- Swinging jaw that closes one side of a trailer coupler's socket on a 50.8 mm ball. Datum: ball centre.
- Turns on an upright 8 mm pin, 41 mm ahead and 5 mm off centre, away from the jaw. The fixed half's slot is 9.7 mm high, centred 8.5 mm below; its flat back is 11.5 mm behind the pin, slants 6° and limits opening to 13°.
- Shut, it fills a recess in the fixed half, whose roof is 13 mm above. At the roof, the recess's side faces stand 1 mm toward the jaw behind the ball and 7.5 mm ahead of it, and draft 6° away from the jaw downward.
- Shut, a sleeve with a 49.8 mm bore holds it from 43 to 55 mm behind. The sleeve's axis is 10 mm above the ball centre.
- Open, it must block that sleeve, whose front then stands 63.5 mm behind. Drawn right back to free the jaw, the sleeve's front stands 66.5 mm behind.
- A spring, 13.5 mm outside, pushes it open 46 mm behind.
- Breaking loads on the ball: 31.1 kN sideways, 40.5 kN up, the latter shared with the fixed half. Ball must not lift out.
- Never welded. Painted, greased, outdoors.
- Quantity: 20,000 a year.

Between pin and sleeve this jaw is a beam with the ball pushing near its middle: 31.1 × 41 × 49/90 = 690 Nm sideways, and more in uplift. The hollow leaves little section there, so I use 42CrMo4, quenched and tempered to 38 HRC. Nothing is welded to it, so the alloy does no harm.

It is drop-forged across its split face, with hollow and lip open toward the die. The hollow is finished to a 51.4 mm sphere, and the lip passes 30° under the ball's equator.

The tail is part of a 49 mm round, which leaves the sleeve 0.8 mm of play. It reaches past the sleeve's grip. Its end is raked both ways to slip off the sleeve on opening.

The lug is 9 mm thick, with an 8.5 mm hole that leaves room for paint. Its edge stands 12 mm from the pin's centre at the front. A flat heel meets the slot's back at 13°. A 15 mm pocket seats the spring.

CAD program (FreeCAD, mm):

```python
"""Cap: the swinging jaw, with x pointing ahead, y toward the jaw's side and z down.

The origin is on the sleeve's axis, 10 mm above the ball's centre. The body is the fixed half, the collar is the sleeve.
"""

from math import cos, radians, sin, tan
import FreeCAD as App
import Part
from FreeCAD import Vector

BALL_Z = 10
SEAT_R = 25.7  # for the 2 in (50.8) hitch ball of SAE J684
WRAP = 30  # both lips pass the ball's equator by this angle, and flare by it to clear the ball's neck
CAP_MOUTH_R = 29
CAP_RIM_Z = 36
DRAFT, MOUTH_DRAFT, STOCK = 6, 10, 1
EDGE_R, LIP_EDGE, ROOT_R = 1.5, 1.4, 3
LOCK_R = 24.5
LOCK_X = -88
ROUND = 0.552  # the fullness of a circle; 1 is nearly square
HEAD = [  # x, y0, y1, z0, z1, fullness of the dome side and of the rim side, lean of the walls as a share of the half width
    (-35, -27.5, 27, -30.5, 31, 0.56, 0.6, 0.06),
    (-27, -31, 30.5, -30, 33, 0.57, 0.7, 0.11),
    (-13, -37.5, 36, -28, 33, 0.6, 0.95, 0.1),
    (0, -40, 37.5, -26.5, 33, 0.62, 0.95, 0.09),
    (14, -39, 35, -25, 33, 0.62, 0.95, 0.09),
    (28, -35, 29, -23, 33, 0.62, 0.95, 0.11),
    (39, -29.5, 21, -20, 33, 0.65, 0.95, 0.14),
    (47, -23.5, 14.5, -17, 33, 0.7, 0.95, 0.2),
    (53, -17.5, 8, -13, 32, 0.7, 0.95, 0.32),
    (56, -12.5, 3.5, -9, 28, 0.7, 0.9, 0.5),
    (57.5, -9, 0, -5, 14, 0.7, 0.8, 0.6),
    (58.5, -5.5, -3.5, -1, 2, 0.7, 0.8, 0.6)]
STOP_Z = -30.5  # crown of the body's shoulder, which stops the collar
SPLIT_Y = 2
NOSE_Y = 7.5
TAIL_X, TAIL_RAKE = -68.8, 0.17  # the tail's end is raked both ways, so that it slips off the collar and doesn't push it back
JOG_X = 10  # the split steps over to the nose within this distance of the ball's axis
ROOF_Z, ROOF_GAP = -3, 1  # the roof of the cap's recess, and the cap's play under it
CAP_UPRIGHT = 0.08  # the cap's wall leans so much less than the body's
CAP_GAP = 2.5  # between the cap and the nose
HINGE, SWING = Vector(41, -5, 0), 13
PIN_D = 8
LUG_HOLE = 8.5
LUG_Z = 18.5
LUG_T = 9
LUG_R, LUG_BACK, SLOT_BACK = 1.5 * PIN_D, -11, -11.5  # from the hinge; the slot leaves a wall before the seat
HEEL = [(SLOT_BACK * cos(radians(SWING)) - y * sin(radians(SWING)), SLOT_BACK * sin(radians(SWING)) + y * cos(radians(SWING)))
        for y in (-10, -18.5)]  # lies flat on the slot's back and stops the open cap
LUG_OUTLINE = [(*HEEL[0], 0), (*HEEL[1], 2.5), (1, HEEL[1][1], 3), (LUG_R, -4, LUG_R), (LUG_R, 1.5, LUG_R), (9.5, 15, 8), (0, 22, 0),
               (LUG_BACK - 4, 17.5, 0), (LUG_BACK, 15.5, 3), (LUG_BACK, -1, 20)]  # x, y, radius
POCKET_D = 15
CAP_POCKET = Vector(-46, 9, 9.5)
LEAN = tan(radians(DRAFT))
LIP_Y, LIP_Z = SEAT_R * cos(radians(WRAP)), BALL_Z + SEAT_R * sin(radians(WRAP))
CAP_MOUTH = Vector(-1, LIP_Y - CAP_MOUTH_R, 0)


def rounded(corners):
    """The edges of a path through corners (x, y, radius); its two ends stay sharp."""
    points = [Vector(x, y, 0) for x, y, _ in corners]
    edges, last = [], points[0]
    for before, corner, after, (_, _, r) in zip(points, points[1:], points[2:], corners[1:]):
        if r:
            back, ahead = (before - corner).normalize(), (after - corner).normalize()
            half = back.getAngle(ahead) / 2
            start, end = corner + back * (r / tan(half)), corner + ahead * (r / tan(half))
            middle = corner + (back + ahead).normalize() * (r / sin(half) - r)
            edges += [Part.makeLine(last, start), Part.Arc(start, middle, end).toShape()]
            last = end
        else:
            edges.append(Part.makeLine(last, corner))
            last = corner
    return edges + [Part.makeLine(last, points[-1])]


def head_section(x, y0, y1, z0, z1, dome, rim, lean):
    """Four quarters, which lean in from z = 0, where the body's forging dies part; on the cap's side the wall runs on through z = 0, up to the roof."""
    mid, quarters, upright = (y0 + y1) / 2, [], max(lean - CAP_UPRIGHT, 0)
    for y, z, full, inward in ((y1, z1, rim, upright), (y0, z1, rim, lean), (y0, z0, dome, lean), (y1, z0, dome, upright * z0 / z1)):
        side, corner, crown = Vector(x, y, 0), Vector(x, y + (mid - y) * inward, z), Vector(x, mid, z)
        curve = Part.BezierCurve()
        curve.setPoles([side, side + (corner - side) * full, crown + (corner - crown) * full, crown])
        quarters.append(curve.toShape())
    return Part.Wire(quarters)


def head(r):
    """The outer form that body and cap share, from a round of that radius, with the corners between its rows eased."""
    rows = [(x, -r, r, z0, r, ROUND, ROUND, 0) for x, z0 in ((LOCK_X, -r), (-70, -r), (-58, -r), (-47, STOP_Z), (-39.5, STOP_Z))] + HEAD
    for _ in range(3):
        eased = [[u + (v - u) * t for u, v in zip(a, b)] for a, b in zip(rows, rows[1:]) for t in (0.25, 0.75)]
        rows = [rows[0], *eased[1:-1], rows[-1]]
    return Part.makeLoft([head_section(*row) for row in rows], True, False, False, 8)


def socket(rim, mouth):
    """The forged pocket: it widens toward the lip, then flares; its rounding into the rim's face lies clear of the cap."""
    r = mouth - 2 * STOCK
    centre = LIP_Z - (mouth * cos(radians(MOUTH_DRAFT)) - r) / sin(radians(MOUTH_DRAFT))
    bowl = Part.makeCircle(r, Vector(0, centre, 0), Vector(0, 0, 1), 270, 360 - MOUTH_DRAFT)
    wall = rounded([
        (r * cos(radians(MOUTH_DRAFT)), centre - r * sin(radians(MOUTH_DRAFT)), 0),
        (mouth, LIP_Z, ROOT_R),
        (mouth + (rim - LIP_Z) * tan(radians(WRAP)), rim, ROOT_R),
        (70, rim, 0),
        (70, 40, 0),
        (0, 40, 0),
        (0, centre - r, 0)])
    profile = Part.Face(Part.Wire([bowl] + wall))
    return profile.revolve(Vector(0, 0, 0), Vector(0, 1, 0), 360).rotated(Vector(0, 0, 0), Vector(1, 0, 0), 90)


def halfway(edge):
    """The point halfway along an edge."""
    return edge.valueAt(edge.getParameterByLength(edge.Length / 2))


def creases(shape):
    """The edges at which two faces meet at an angle."""

    def creased(edge):
        middle = halfway(edge)
        normals = [face.normalAt(*face.Surface.parameter(middle)) for face in shape.ancestorsOfType(edge, Part.Face)]
        return normals[0].getAngle(normals[-1]) > radians(20)

    return [edge for edge in shape.Edges if creased(edge)]


def cap_room():
    """The quarter of the head that the cap takes: beyond the split and clear of the roof. With no ball in, its tail's face stops on the body."""
    shut = SPLIT_Y - ROOT_R * LEAN
    before_tail = Part.makeCylinder(200, 400, Vector(TAIL_X, 0, 0), Vector(1, -TAIL_RAKE, -TAIL_RAKE))
    over_roof = Part.makeCylinder(200, 400, Vector(0, 0, ROOF_Z + ROOF_GAP), Vector(0, -0.06, 1))
    corners = [(-80, shut), (-JOG_X, shut), (JOG_X, NOSE_Y + CAP_GAP), (70, NOSE_Y + CAP_GAP), (70, 60), (-80, 60)]
    outline = Part.makePolygon([Vector(x, y, -10) for x, y in corners + corners[:1]])
    room = Part.Face(outline).extrude(Vector(0, 0, 50)).common(before_tail).common(over_roof)
    roots = [e for e in room.Edges if 0 <= halfway(e).y <= 20 and -5 <= halfway(e).z <= 7]
    return room.makeFillet(ROOT_R, roots)


def cap_form():
    """The cap without its seat and lug; the lip clears the ball when it is open."""
    cap = head(LOCK_R).common(cap_room())
    cap = cap.makeFillet(EDGE_R, creases(cap))
    cap = cap.cut(socket(CAP_RIM_Z, CAP_MOUTH_R).translated(CAP_MOUTH))
    return cap.makeFillet(LIP_EDGE, [e for e in creases(cap) if -38 <= halfway(e).x <= 32])


seat = Part.makeSphere(SEAT_R, Vector(0, 0, BALL_Z))
lug = Part.Face(Part.Wire(rounded(LUG_OUTLINE + LUG_OUTLINE[:1]))).extrude(Vector(0, 0, LUG_T))
lug.Placement = App.Placement(HINGE + Vector(0, 0, LUG_Z - LUG_T / 2), App.Rotation(Vector(0, 0, 1), DRAFT))
pin_hole = Part.makeCylinder(LUG_HOLE / 2, 80, HINGE - Vector(0, 0, 40))
pocket = Part.makeCylinder(POCKET_D / 2, 20, CAP_POCKET, Vector(0, -1, 0))

result = cap_form().cut(seat).fuse(lug).cut(pin_hole).cut(pocket)
Part.show(result)
```
